The front of our robot's column has decorative openings with cameras behind them. They should look evenly dark, yet the cameras must see out. Design the pane that goes behind them.

Datum: centre of a 14 mm round opening, y up. A bow-tie opening, 62 wide and 29.5 high, is centred at y = −35. The column's top edge has a half-round notch of 10 mm radius. This edge slants up under the robot's head, from y = 37 on the outside of the wall to y = 41 on the inside.

Inside, the column is 66 mm wide here and its front wall is flat. The pane goes in from the open top. A smoked, see-through round window, 13.7 mm across, sits in the round opening and needs something to be stuck to; a colour camera looks straight through it. Behind the bow tie, three 6 mm lenses at x = −19, 0 and 19 look 35° downward and cross the pane near y = −33, with only about 1 mm between lens and pane. The body that carries them comes closer, to 1.9 mm from the wall at y = −23, and the colour camera's barrel comes to 2 mm from it. No load; 1,000 a year.

One pane covers all three openings, so there is one part to place and no joint to show. I laser-cut it from 1.5 mm smoked, see-through acrylic, like the round window, and stick it to the inside of the wall. It carries nothing, and thin sheet keeps clear of the cameras. The closest leaves it only 0.4 mm, so sheet and glue together must stay under 1.8 mm.

It is 65 mm wide, which leaves 0.5 mm a side in the column and overlaps the bow tie by 1.5 mm. It is 90 mm high, from y = −53 to 37, so it also closes the notch up to the wall's outer edge. On the inside the slanted edge stands 4 mm higher, but the head hides that strip from anyone who doesn't look up from below.

Black acrylic would blind the cameras unless each had a hole. The three for the tilted lenses would be 12 mm, twice the lens, because the view crosses the sheet at a slant. They would show in the bow tie, with the lenses and the column's inside behind them. So the sheet is smoked, and the tilted lenses look through it. Try it with them first: the tint must let them see.

The colour camera already looks through the round window's tint, so the sheet has a hole there, but only 8 mm wide. That leaves a ring almost 3 mm wide, to which the smoked window is stuck.

The part in CadQuery (millimetres):

```python
"""Bow tie pane, of smoked, see-through acrylic. It lies behind the round opening, the bow tie and the notch, with a hole for the colour camera.

The origin is the centre of the round opening, y up; EYE_Z and PANE_ZS are heights above the floor."""

import cadquery as cq

PANE_T = 1.5
EYE_Z = 933
PANE_W, PANE_ZS = 65, (880, 970)

result = (
    cq.Workplane("XY", origin=(0, sum(PANE_ZS) / 2 - EYE_Z, 0))
    .rect(PANE_W, PANE_ZS[1] - PANE_ZS[0])
    .extrude(PANE_T)
    .edges("|Z")
    .fillet(2)
    .cut(cq.Workplane("XY").circle(8 / 2).extrude(PANE_T))  # the tilted lenses look through the sheet itself
)
```
